This see-through lid, 20,000 a year, wiped with detergent, covers a centrifuge rotor at 5,000 rpm and stops a 3 g tube flying at 26 m/s. From the rotor's axis and the bench, its rim stands in a groove 69.5 to 75.3 mm out in front and 64 to 74 mm behind, whose floor is 28.5 mm high in front, 46 midway and 38 behind; it turns on a 3 mm pin 73 mm behind and 43 mm up, between lugs 44.4 mm apart, with a lifting spring midway and, 7 mm behind the pin, four stops for 99 degrees. Two sprung hooks 19 mm either side, 34 mm up, catch it 73.6 mm out; its inside holds a plunger 36 mm up at 71.8 mm; rotors reach 46 mm out at 94 up, 32 at 100; the top may reach 130; the open rim takes 10 N backward.

A loose tube strikes with 0.5 x 0.003 x 26² = 1.0 J, and the rotor must stay visible. Polycarbonate is clear and tough, where acrylic would be brittle, and it can be injection moulded with the hinge and catches in one piece. The 2 mm wall rises with 2 degrees of draft and rounds into a dome 116 mm above the bench.

Two windows, 10.5 mm wide, take the hooks. A slide forms them from outside, which it couldn't do with ledges on the inside. A band about 3 mm high remains under each for the hook to hold.

Two 11 mm knuckles fit between the lugs with 0.25 mm at each end. A 10 N push on the open rim becomes 10 x 146 / 7 = 209 N at the stops. Four heels, 2.2 mm thick, share it at 52 N each. A notch in the rear rim rests on the spring's leg.

The model, in build123d:

```python
"""Lid."""

import functools
import math
from build123d import *

DOWN = (Align.CENTER, Align.CENTER, Align.MAX)
SIDES = (-1, 1)


def sin(angle):
    return math.sin(math.radians(angle))


def cos(angle):
    return math.cos(math.radians(angle))


def tan(angle):
    return math.tan(math.radians(angle))


WALL, RIB, PLAY, DRAFT = 2, 1.3, 0.25, 0.6
FLANK_OFFSET, TAPER_ANGLE, CORNER_R = 16, 42, 20  # the flanks' arcs are centred beyond the axis; straight runs lead on to the back
SEAT_Z = 28.5
SEAT_ARC = [(-74, SEAT_Z), (0, 46), (68, 38)]  # (y, z) along the groove's floor, where the lid lands
HOOK_X, HOOK_R, WINDOW_Z = 19, 5, 33.8  # the two half-round windows in the housing, through which the hooks reach the lid
LID, LID_DRAFT, LID_TOP = (74.1, 69.6), 2, 116
HINGE_Y, HINGE_Z, LID_OPEN = 73, 43, 99
KNUCKLE_R, KNUCKLE_L, KNUCKLE_BORE = 3.1, 11, 3.2
LUG_X = 24.7
LUG_T = 5
KNUCKLE_X = LUG_X - (LUG_T + KNUCKLE_L) / 2 - PLAY
PIN_L = 57
COIL_R = 2.5
COIL_WIRE = 1.2
COIL_PITCH = 1.3
COIL_TURNS = 5
LEG_SWING = 10  # its upper leg swings so far each side of level: it lifts the lid ajar and then lands in its pocket
COIL_ANGLE = 360 * COIL_TURNS + 180 - LEG_SWING
COIL_L, COIL_OUT = COIL_PITCH * COIL_ANGLE / 360, COIL_R + COIL_WIRE / 2
POCKET_W = COIL_L + COIL_WIRE + 2 * PLAY
HEEL_T = 2.2
HEEL_H = 8
HEEL_DIP = 1.5
HEEL_X = [side * KNUCKLE_X + end * (KNUCKLE_L / 2 - 2) for side in SIDES for end in SIDES]
CATCH_PLAY = 0.4
YOKE_Y = -61
HINGE = Pos(0, HINGE_Y, HINGE_Z)


def plan(size, inset=0):
    """The outline seen from above: a round front, flatter flanks, straight runs and a straight back."""
    r, back = size[0] - inset, size[1] - inset
    turn = math.degrees(math.acos((r + FLANK_OFFSET * sin(TAPER_ANGLE)) / (r + FLANK_OFFSET)))
    corner = Vector(r + FLANK_OFFSET, 0).rotate(Axis.Z, 90 - TAPER_ANGLE - turn) - Vector(FLANK_OFFSET, 0)
    x = (r - back * cos(TAPER_ANGLE)) / sin(TAPER_ANGLE)
    with BuildSketch() as outline:
        with BuildLine():
            ThreePointArc((-r, 0), (0, -r), (r, 0))
            for side in SIDES:
                TangentArc((side * r, 0), (side * corner.X, corner.Y), tangent=(0, 1))
            Polyline(corner, (x, back), (-x, back), (-corner.X, corner.Y))
        make_face()
        fillet(outline.vertices().filter_by(lambda v: v.Y > 1), CORNER_R - inset)
    return outline.sketch


def under(arc, drop=0):
    """All that lies below an arc seen from the side."""
    circle = Edge.make_three_point_arc(*[(0, y, z) for y, z in arc])
    with BuildPart() as body:
        with BuildSketch(Plane.YZ), Locations((circle.arc_center.Y, circle.arc_center.Z)):
            Circle(circle.radius - drop)
        extrude(amount=150, both=True)
    return body.part


def rib(length, width, height):
    """A drafted rib, length by width at its tip on z = 0; its root lies at z = height."""
    lean, root = abs(height) * tan(DRAFT), Plane(origin=(0, 0, height), x_dir=(1, 0, 0), z_dir=(0, math.copysign(1, height), 0))
    wedge = Solid.make_wedge(length + 2 * lean, abs(height), width + 2 * lean, lean, lean, length + lean, width + lean)
    return root * Pos(-length / 2 - lean, 0, -width / 2 - lean) * wedge


def hinge_eye(length, *web):
    """A hinge eye along x with drafted ends, on a web whose corners are (y, z)."""
    with BuildPart() as eye:
        with BuildSketch(Plane.YZ):
            Circle(KNUCKLE_R)
            Polygon(*web, align=None)
        extrude(amount=length, both=True)
        with Locations((0, 0, KNUCKLE_R + 1)):
            add(rib(length - 0.1, 12, -12), mode=Mode.INTERSECT)
    return eye.part


@functools.cache
def dome(inset):
    """Drafted walls on the lid's plan, which round off into a dome."""
    outline, r, foot, sections = plan(LID, inset).wire(), LID[0] - inset, SEAT_Z - 4, []
    edge = [Vector(outline.intersect(Edge.make_line((0, 0), (2 * r * sin(a), 2 * r * cos(a)))).vertices()[0]) for a in range(0, 360, 8)]
    for latitude in range(0, 90, 8):
        rise = sin(latitude)
        z = foot + (LID_TOP - inset - foot) * rise
        size = math.sqrt(1 - rise**3) * (1 - (z - SEAT_Z) * tan(LID_DRAFT) / r)
        points = [(p + (p.normalized() * r - p) * rise**4) * size + Vector(0, 0, z) for p in edge]
        sections.append(Wire([Edge.make_spline(points, periodic=True, parameters=list(range(len(points) + 1)))]))
    return Solid.make_loft([*sections, Vertex(0, 0, LID_TOP - inset)])


def catches(reach=15):
    """Two windows in the lid's front take the hooks."""
    with BuildPart() as windows:
        with BuildSketch(Plane.XZ.offset(-YOKE_Y)), Locations([(side * HOOK_X, WINDOW_Z - CATCH_PLAY) for side in SIDES]):
            RectangleRounded(2 * (HOOK_R + PLAY), HOOK_R + PLAY, 0.8, align=(Align.CENTER, Align.MIN))
        extrude(amount=reach)
    return windows.part


def lid_hinge():
    """The knuckles, and the heels that stop the open lid."""
    reach = HINGE_Y - LID[1] + WALL - 0.5
    with BuildPart() as knuckles:
        with Locations([(side * KNUCKLE_X, HINGE_Y, HINGE_Z) for side in SIDES]):
            add(hinge_eye(KNUCKLE_L, (0, WALL), (-reach, WALL), (-reach, -2 * KNUCKLE_R), (0, -KNUCKLE_R)))
        with Locations(HINGE * Rot(LID_OPEN - 90 - DRAFT - HEEL_DIP, 0, 0)), Locations([(x, (KNUCKLE_R - reach) / 2 - HEEL_H * tan(DRAFT), HEEL_H) for x in HEEL_X]):
            add(rib(HEEL_T, KNUCKLE_R + reach, -HEEL_H))
    return knuckles.part


def spring_notch():
    """Its top lies on the lid spring's upper leg."""
    return HINGE * Pos(0, -5, COIL_OUT + 1) * rib(POCKET_W + 2 * RIB + 1, 8, -13) & HINGE * Rot(LEG_SWING, 0, 0) * Pos(0, 0, COIL_OUT) * Box(30, 30, 30, align=DOWN)


with BuildPart() as lid:
    add(dome(0))
    add(dome(WALL), mode=Mode.SUBTRACT)
    add(lid_hinge())
    add([under(SEAT_ARC), spring_notch(), catches()], mode=Mode.SUBTRACT)
    with Locations(HINGE):
        Cylinder(KNUCKLE_BORE / 2, PIN_L, rotation=(0, 90, 0), mode=Mode.SUBTRACT)

result = lid.part
```
